The back of a welding robot's base is an open box, and this part closes it and carries the robot's plugs; with y to the robot's left of the middle line and z up from the foot, the window spans y ±77 and z 22 to 120 mm, with M5 tapped holes at y ±84 and z 14, 71 and 128. It holds two bulkhead sockets (each a 35 x 66 opening, a 43 x 93 flange and four M4 screws at 32 x 83), a battery board (four M3 at 38 x 28), a battery pack (two M3, 38 apart), an M10 grease outlet, and an inner cable bracket whose foot covers y 15 to 38, with M4 screws at y 22, z 43 and 61. All of these must come out with it in one piece, hands pull on the sockets' levers, spatter and dust reach the outside, and 1,000 are needed a year.

A flat plate does the whole job, so it is laser cut from mild steel, tapped, tumbled and painted. At 180 x 126 mm it covers the window and its six screws.

Everything mounted on it must leave with it, so its screws end in the plate itself. Sheet of 4.76 mm gives an M4 screw more than one diameter of thread and needs no nuts behind.

The sockets sit side by side at mid height, at y 57 and -3. That leaves 25 mm of metal between their openings, enough for the bracket's 23 mm foot. The outer socket's flange ends at y 78.5, just clear of the M5 screw heads, which start at 79.75. The remaining side takes the board above and the battery below, with the grease outlet between the two.

CAD program (build123d, mm):

```python
"""Connector plate."""

import math
from collections import namedtuple
from build123d import *

FLAT = Plane.XY
FRONT = Plane.YZ
PITCH = {3: 0.5, 4: 0.7, 5: 0.8, 6: 1, 8: 1.25, 10: 1.5}
CLEARANCE = {3: 3.4, 4: 4.5, 5: 5.5, 6: 6.6, 8: 9, 16: 18}
CAP_HEAD = {3: (5.5, 2.5), 4: (7, 3), 5: (8.5, 4), 6: (10, 5), 8: (13, 6), 16: (24, 14)}  # ISO 4762: head, key
GAUGE = {3: 3.04, 4: 4.76}  # sheet that gives a screw of that size one diameter of thread
POINT = 0.3
Screws = namedtuple("Screws", "plane level way spots m length grip sunk washer", defaults=[False, 0])  # level: the joint face; way: toward the heads


def polar(radius, angle, u=0, v=0):
    return u + radius * math.cos(math.radians(angle)), v + radius * math.sin(math.radians(angle))


def grid(us, vs):
    return [(u, v) for k, u in enumerate(us) for v in (vs[::-1] if k % 2 else vs)]


def oblong(u0, u1, v0, v1, r):
    return [(u0 + r, v0 + r, r), (u1 - r, v0 + r, r), (u1 - r, v1 - r, r), (u0 + r, v1 - r, r)]


def moved(plane, u, v, level=0):
    return Plane(plane.from_local_coords((u, v, level)), plane.x_dir, plane.z_dir)


BOX_BACK = -235
PLATE_T = GAUGE[4]
PLATE_OUTLINE = oblong(-90, 90, 8, 134, 6)
SOCKET_SPOTS, SOCKET_CUTOUT, SOCKET_HOLES = [(57, 71), (-3, 71)], (35, 66), (32, 83)  # size 10 B bulkhead housings
BOARD_SPOT, BOARD, BOARD_HOLES, SPACER_L = (-48, 94), (48, 38, 1.6), grid((-19, 19), (-14, 14)), 6
BATTERY_SPOT = (-48, 47)
BATTERY_EARS = [(0, -19), (0, 19)]
DRAIN_OUTLET = Screws(FRONT, BOX_BACK - PLATE_T, -1, [(-37.5, 68.5)], 10, 20, 0)
PLATE_SCREWS = Screws(FRONT, BOX_BACK, -1, grid((-84, 84), (14, 71, 128)), 5, 12, PLATE_T)
SOCKET_SCREWS = Screws(FRONT, BOX_BACK - PLATE_T, -1, [(y + u * SOCKET_HOLES[0] / 2, z + v * SOCKET_HOLES[1] / 2) for y, z in SOCKET_SPOTS for u, v in grid((-1, 1), (-1, 1))], 4, 10, 5)
BOARD_SCREWS = Screws(moved(FRONT, *BOARD_SPOT), BOX_BACK, 1, BOARD_HOLES, 3, 12, SPACER_L + BOARD[2])
BATTERY_SCREWS = Screws(moved(FRONT, *BATTERY_SPOT), BOX_BACK, 1, BATTERY_EARS, 3, 6, 3)
TONGUE_T = GAUGE[3]
TONGUE_Z = 52
TONGUE_TOE = 15
TONGUE_SCREWS = Screws(FRONT, BOX_BACK, 1, [(TONGUE_TOE + 7, TONGUE_Z + v) for v in (-9, 9)], 4, 8, TONGUE_T)


def tangents(circles):
    """The straight lines between the circles of an outline."""
    lines = []
    for (u0, v0, r0), (u1, v1, r1) in zip(circles, [*circles[1:], circles[0]]):
        out = math.degrees(math.atan2(v1 - v0, u1 - u0) - math.acos((r0 - r1) / math.hypot(u1 - u0, v1 - v0)))
        lines.append((polar(r0, out, u0, v0), polar(r1, out, u1, v1)))
    return lines


def outline(circles, plane=FLAT):
    with BuildSketch(plane) as sketch:
        if len(circles) == 1:
            with Locations(circles[0][:2]):
                Circle(circles[0][2])
        else:
            lines = tangents(circles)
            with BuildLine():
                for (start, end), (after, _) in zip(lines, [*lines[1:], lines[0]]):
                    Line(start, end)
                    if math.dist(end, after) > 1e-6:
                        TangentArc(end, after, tangent=Vector(end) - Vector(start))
            make_face()
    return sketch.sketch


def prism(circles, plane, start, end, mode=Mode.ADD):
    extrude(outline(circles, plane.offset(start)), end - start, dir=plane.z_dir, mode=mode)


def rods(diameter, plane, start, end, spots=((0, 0),), mode=Mode.ADD):
    with BuildSketch(plane.offset(start)) as sketch:
        with Locations(*spots):
            Circle(diameter / 2)
    extrude(sketch.sketch, end - start, dir=plane.z_dir, mode=mode)


def holes(diameter, plane, start, end, spots=((0, 0),)):
    rods(diameter, plane, start, end, spots, Mode.SUBTRACT)


def spun(points, plane=FLAT, mode=Mode.ADD, spots=((0, 0),), blends=()):
    """Revolves the section (diameter, level) about the plane's normal at each spot; blends: (corner, radius)."""
    with BuildPart() as lump:
        with BuildSketch(Plane.XZ) as section:
            Polygon(*[(d / 2, z) for d, z in points], align=None)
            for corner, radius in blends:
                fillet(section.vertices().sort_by_distance((points[corner][0] / 2, points[corner][1], 0))[0], radius)
        revolve(axis=Axis.Z)
    add([moved(plane, *spot).location * lump.part for spot in spots], mode=mode)


def tap_drill(m):
    return math.ceil(10 * (m - PITCH[m])) / 10


def thread_depths(screws):
    """How deep a blind hole is tapped and drilled."""
    thread = math.ceil(screws.length - screws.grip + 1.5 * PITCH[screws.m])
    return thread, thread + math.ceil(2 * PITCH[screws.m])


def tapped(screws, through=0):
    core, (thread, drilled) = tap_drill(screws.m), thread_depths(screws)
    section = [(screws.m, through), (0, through)] if through else [(screws.m, thread), (core, thread), (core, drilled), (0, drilled + POINT * core)]
    spun([(d, screws.level - screws.way * z) for d, z in [(0, 0), (screws.m, 0), *section]], screws.plane, Mode.SUBTRACT, screws.spots)


def spot_diameter(screws):
    return math.ceil(CAP_HEAD[screws.m][0] + 1 + 2 * screws.washer)


def cleared(screws, spot_face=0):
    """Clearance holes, with countersinks or with spot faces of that height."""
    head = screws.level + screws.way * screws.grip
    holes(CLEARANCE[screws.m], screws.plane, screws.level, head, screws.spots)
    if spot_face:
        holes(spot_diameter(screws), screws.plane, head, head + screws.way * spot_face, screws.spots)
    if screws.sunk:
        spun([(0, head), (2.24 * screws.m, head), (0, head - screws.way * 1.12 * screws.m)], screws.plane, Mode.SUBTRACT, screws.spots)


def socket_cutouts():
    return [oblong(y - SOCKET_CUTOUT[0] / 2, y + SOCKET_CUTOUT[0] / 2, z - SOCKET_CUTOUT[1] / 2, z + SOCKET_CUTOUT[1] / 2, 2) for y, z in SOCKET_SPOTS]


with BuildPart() as plate:
    prism(PLATE_OUTLINE, FRONT, BOX_BACK - PLATE_T, BOX_BACK)
    for cutout in socket_cutouts():
        prism(cutout, FRONT, BOX_BACK - PLATE_T, BOX_BACK, Mode.SUBTRACT)
    cleared(PLATE_SCREWS)
    for screws in (SOCKET_SCREWS, TONGUE_SCREWS, BOARD_SCREWS, BATTERY_SCREWS, DRAIN_OUTLET):
        tapped(screws, PLATE_T)

result = plate.part
```
